Between a robot's tool flange and its press tool we need an adaptor that can come off and go back on in the same place.

The flange follows ISO 9409-1-100-6-M8: 125 mm outside, a 63 H7 recess 6 mm deep, six M8 threads on a 100 mm circle, the first at 30 degrees, and an 8 mm dowel on that circle at 0 degrees. The dowel stands 4 mm proud.

The tool has a flat 56 mm square foot with two M8 threads, 18 mm deep, at ±14 mm on the line through the dowel. The tool presses with 15 kN along the axis, and takes 1.7 kN sideways 125 mm ahead of its foot.

No screw head may get in the way of the tool or the flange. 40 a year, handled with bare hands.

Centre and angle are located separately, so that they can't fight. A 62.96 mm spigot centres the plate in the recess. The dowel fits a slot that is 8.02 mm wide but 10 mm long radially, so it only sets the angle. The spigot is 5 mm high and the dowel 4, so the plate centres before it meets the dowel.

The plate is 125 mm across, like the flange, and 14 mm thick. Six M8 heads sink 8.5 mm into its front, with 5.5 mm beneath them.

The tool's two screws come from behind, their heads sunk into the spigot, with 10 mm of steel under them. Sideways load tips the tool with 1.7 x 125 = 213 N m. That is under 5 kN a screw, which an M8 takes.

C45 is turned, drilled from both faces and slotted, then tumbled to take off the sharp edges and blackened.

The part in build123d (millimetres):

```python
"""Tool plate."""

import math
from build123d import *

FIT = 0.04  # off a spigot that locates
SLIP = 0.02  # what the slot is wider than the dowel
LEAD_IN = 0.6  # chamfer at the mouth of a milled seat
CLEAR = {3: 3.4, 4: 4.5, 5: 5.5, 6: 6.6, 8: 9, 10: 11, 12: 13.5, 16: 17.5}
SINK_D = {4: 8, 5: 10, 6: 11, 8: 15, 12: 20, 16: 26}
TOOL_D = 125
TOOL_BOLT_R = 50
TOOL_PILOT = 63
TOOL_PLATE_T = 14
TOOL_BOLT = 14
TOOL_DOWEL_D = 8
TOOL_SLOT_W, TOOL_SLOT_L = TOOL_DOWEL_D + SLIP, 10  # the plate takes it in a radial slot, so that it only clocks the tool
DOWN = (Align.CENTER, Align.CENTER, Align.MAX)
FLIP = Rot(180, 0, 0)


def polar(r, angle):
    return r * math.cos(math.radians(angle)), r * math.sin(math.radians(angle))


def counterclockwise(points):
    area = sum(a[0] * b[1] - b[0] * a[1] for a, b in zip(points, points[1:] + points[:1]))
    return points if area > 0 else points[::-1]


def chamfered(points):
    """Corners (r, z), or (r, z, chamfer), as plain points."""
    out = []
    for before, here, after in zip(points[-1:] + points[:-1], points, points[1:] + points[:1]):
        if len(here) == 2:
            out.append(here)
            continue
        for other in (before, after):
            share = here[2] / math.dist(here[:2], other[:2])
            out.append((here[0] + (other[0] - here[0]) * share, here[1] + (other[1] - here[1]) * share))
    return out


def half_section(points):
    """The sketch that is revolved about z."""
    with BuildSketch(Plane.XZ) as sketch:
        Polygon(*counterclockwise(chamfered(points)), align=None)
    return sketch.sketch


def bolt_circle(radius, count, z=0, start=0, turn=Location()):
    return [Pos(*polar(radius, start + 360 * k / count), z) * turn for k in range(count)]


def holes(places, d, depth, above=0):
    with Locations(*[place * Pos(0, 0, above) for place in places]):
        Cylinder(d / 2, depth + above, align=DOWN, mode=Mode.SUBTRACT)


def counterbored(seats, m, grip, above):
    """Holes for cap screws, from the faces that their heads bear on."""
    holes(seats, CLEAR[m], grip)
    holes(seats, SINK_D[m], 0, above)


TOOL_BOLTS = bolt_circle(TOOL_BOLT_R, 6, start=30)
TOOL_DOWEL = Pos(TOOL_BOLT_R, 0)
TOOL_PLATE = [(0, -5), ((TOOL_PILOT - FIT) / 2, -5, 0.8), ((TOOL_PILOT - FIT) / 2, 0), (TOOL_D / 2, 0, 0.5), (TOOL_D / 2, TOOL_PLATE_T, 2), (0, TOOL_PLATE_T)]
TOOL_PLATE_SEATS = [Pos(0, 0, TOOL_PLATE_T - 8.5) * bolt for bolt in TOOL_BOLTS]
TOOL_SCREWS = [Pos(side * TOOL_BOLT, 0) * FLIP for side in (1, -1)]
TOOL_SEATS = [Pos(0, 0, 4) * screw for screw in TOOL_SCREWS]


def dowel_slot(wider=0):
    with BuildSketch(TOOL_DOWEL) as slot:
        SlotOverall(TOOL_SLOT_L + 2 * wider, TOOL_SLOT_W + 2 * wider)
    return slot.sketch


with BuildPart() as plate:
    revolve(half_section(TOOL_PLATE), Axis.Z)
    counterbored(TOOL_PLATE_SEATS, 8, 6, 9)
    extrude(dowel_slot(), TOOL_PLATE_T, mode=Mode.SUBTRACT)
    extrude(dowel_slot(LEAD_IN), LEAD_IN, taper=45, mode=Mode.SUBTRACT)
    counterbored(TOOL_SEATS, 8, TOOL_PLATE_T, 9)

result = plate.part
```
